One side frame of a motorised tether reel, 100 a year, stands on a chassis with M4 screws from below at u 45 and 180 (u rearward, v up from the chassis, mm), within u -18 to 193 and v 140. Its inner side carries a 28 x 8 mm drum bearing at (125, 71) that stands 1.5 mm proud, a motor at (83.6, 29.6) with four M3 on a 25 mm circle at 45°, which must shift 2 mm along the line to the drum to tighten a belt pulling 52 N, an encoder with M3 at (163, 57) and (163, 85), and, glued on, a buffer at (30, 86), an 8 x 8 mm sensor at (40, 90) and a 14 x 14 mm cable clip at (46, 114); outside sits a NEMA 17 stepper at (30, 67). M4 screws tie it to the other frame at (-3, 11), (182, 23), (62, 124) and (30, 101), and the tether's clamp, 47 mm above the drum's axis, must be reachable from outside. The 2 mm tether runs square through the frame at (10, 27), and a sensor's 2 mm lead at (135, 17).

Bearing, motor and stepper have to keep their places to each other, so they share one plate of 6061. The outline, the windows and the three large round holes are laser cut, then the bearing's seat, the slots and the small holes are milled.

The 8 mm thickness comes from the fittings more than from the loads. The bearing seat is 6.5 mm deep, which leaves a 1.5 mm lip with a 24 mm hole and lets the bearing stand proud as asked. The foot screws are tapped into the lower edge, with 2 mm of metal either side of an M4 thread.

The motor's four holes are slots, 3.4 mm wide with 2 mm between centres, all along the line to the drum. A 12 mm hole passes its shaft, and a 22.4 mm hole takes the stepper's pilot.

Four windows save about 110 g. The lower front one, 36 x 20 mm, must stay open for the tether, which clears its lower edge by 5 mm, and the lower rear one for the sensor's lead. The upper one, 96 x 24 mm, lies in front of the tether's clamp when that is turned a little to one side of the top.

CAD program (FreeCAD, mm):

```python
"""Left plate, lying flat: x is u, y is v + 17, and z runs from the outer face (0) to the inner one (8)."""

import math
import FreeCAD as App
import Part
from FreeCAD import Vector

WALL = 5
RIB_H = 10
M3_CLEAR = 3.4
M4_CLEAR = 4.5
SHEET = 2
TRAY_Z = RIB_H + WALL
FLOOR = TRAY_Z + SHEET
PLATE_T, PLATE_Y, PLATE_TOP = 8, (-12, 190), 150
DRUM_Y = 125
DRUM_Z = 88
MAIN_BEARING = (12, 28, 8)
BEARING_SEAT = 6.5
BEARING_LIP = 24
BEARING_BORE = MAIN_BEARING[1] - 0.01  # 28 N7; both rings are tight, so the bearings are C3
SPACERS = [(-3, 28), (182, 40), (62, 141)]
FOOT_Y, FOOT_TAP = (45, 180), 10
BELT_CENTRES, BELT_ANGLE = 58.61, 45
MOTOR_Y = DRUM_Y - BELT_CENTRES * math.cos(math.radians(BELT_ANGLE))
MOTOR_Z = DRUM_Z - BELT_CENTRES * math.sin(math.radians(BELT_ANGLE))
MOTOR_BOLT_R = 12.5
MOTOR_SLOT = 2
MOTOR_PASS = 12
MOTOR_WAYS = range(BELT_ANGLE, 360, 90)  # no screw lies under the belt
READER_OFF = 38
READER_PITCH = 28
WIND_Y = 30
WIND_Z = 84
ROD_Z = 118
NEMA_PITCH = 31
NEMA_PILOT = 22
Y = Vector(0, 1, 0)
Z = Vector(0, 0, 1)


def bore(d, starts, way, length):
    """Round cutters for holes."""
    return [Part.makeCylinder(d / 2, length, Vector(*p), way) for p in starts]


def level(spots, z):
    return [(x, y, z) for x, y in spots]


def polar(r, angles, about=(0, 0)):
    return [(about[0] + r * math.cos(math.radians(a)), about[1] + r * math.sin(math.radians(a))) for a in angles]


def corners(w, l, about=(0, 0)):
    return [(about[0] + i * w / 2, about[1] + j * l / 2) for i in (-1, 1) for j in (-1, 1)]


def rounded_block(at, w, h, r):
    """A block as thick as the plate, centred on a spot, with its upright edges rounded."""
    block = Part.makeBox(w, h, PLATE_T, Vector(at[0] - w / 2, at[1] - h / 2, 0))
    upright = [e for e in block.Edges if abs(e.CenterOfMass.z - PLATE_T / 2) < 1e-6]
    return block.makeFillet(r, upright)


def slot(at, centres, d, angle):
    """A cutter for a slot through the plate."""
    a = math.radians(angle)
    along = Vector(math.cos(a), math.sin(a), 0)
    side = Vector(-math.sin(a), math.cos(a), 0) * (d / 2)
    start = Vector(at[0], at[1], 0) - along * (centres / 2)
    end = Vector(at[0], at[1], 0) + along * (centres / 2)
    wire = Part.Wire([
        Part.LineSegment(start - side, end - side).toShape(),
        Part.Arc(end - side, end + along * (d / 2), end + side).toShape(),
        Part.LineSegment(end + side, start + side).toShape(),
        Part.Arc(start + side, start - along * (d / 2), start - side).toShape(),
    ])
    return Part.Face(wire).extrude(Z * PLATE_T)


DRUM, MOTOR, WIND = (DRUM_Y, DRUM_Z), (MOTOR_Y, MOTOR_Z), (WIND_Y, WIND_Z)
TIES = SPACERS + [(WIND_Y, ROD_Z)]
MOTOR_BOLTS = polar(MOTOR_BOLT_R, MOTOR_WAYS, MOTOR)
STEPPER_BOLTS = corners(NEMA_PITCH, NEMA_PITCH, WIND)
READER_BOLTS = [(DRUM_Y + READER_OFF, DRUM_Z + s * READER_PITCH / 2) for s in (-1, 1)]
LEFT_WINDOWS = [((12, 48), 36, 20), ((140, 43), 56, 32), ((132, 129), 96, 24), ((6, 128), 20, 28)]


def plate_blank(windows, holes):
    """A side plate as the laser cuts it."""
    middle = (sum(PLATE_Y) / 2, (FLOOR + PLATE_TOP) / 2)
    blank = rounded_block(middle, PLATE_Y[1] - PLATE_Y[0], PLATE_TOP - FLOOR, 5)
    cutters = [rounded_block(at, w, h, 6) for at, w, h in windows]
    for at, d in holes:
        cutters += bore(d, level([at], 0), Z, PLATE_T)
    return blank.cut(cutters)


def left_blank():
    return plate_blank(LEFT_WINDOWS, [(DRUM, BEARING_LIP), (MOTOR, MOTOR_PASS), (WIND, NEMA_PILOT + 0.4)])


plate = left_blank()
plate = plate.cut(bore(BEARING_BORE, level([DRUM], PLATE_T), -Z, BEARING_SEAT))
plate = plate.cut(bore(M4_CLEAR, level(TIES, 0), Z, PLATE_T))
plate = plate.cut(bore(M3_CLEAR, level(STEPPER_BOLTS, 0), Z, PLATE_T))
plate = plate.cut(bore(3, level(READER_BOLTS, 0), Z, PLATE_T))
plate = plate.cut([slot(at, MOTOR_SLOT, M3_CLEAR, BELT_ANGLE) for at in MOTOR_BOLTS])  # the belt is tightened here
plate = plate.cut(bore(4, [(y, FLOOR, PLATE_T / 2) for y in FOOT_Y], Y, FOOT_TAP))
plate = plate.cut(bore(3.3, [(y, FLOOR, PLATE_T / 2) for y in FOOT_Y], Y, FOOT_TAP + 1.5))

result = plate
Part.show(result)
```
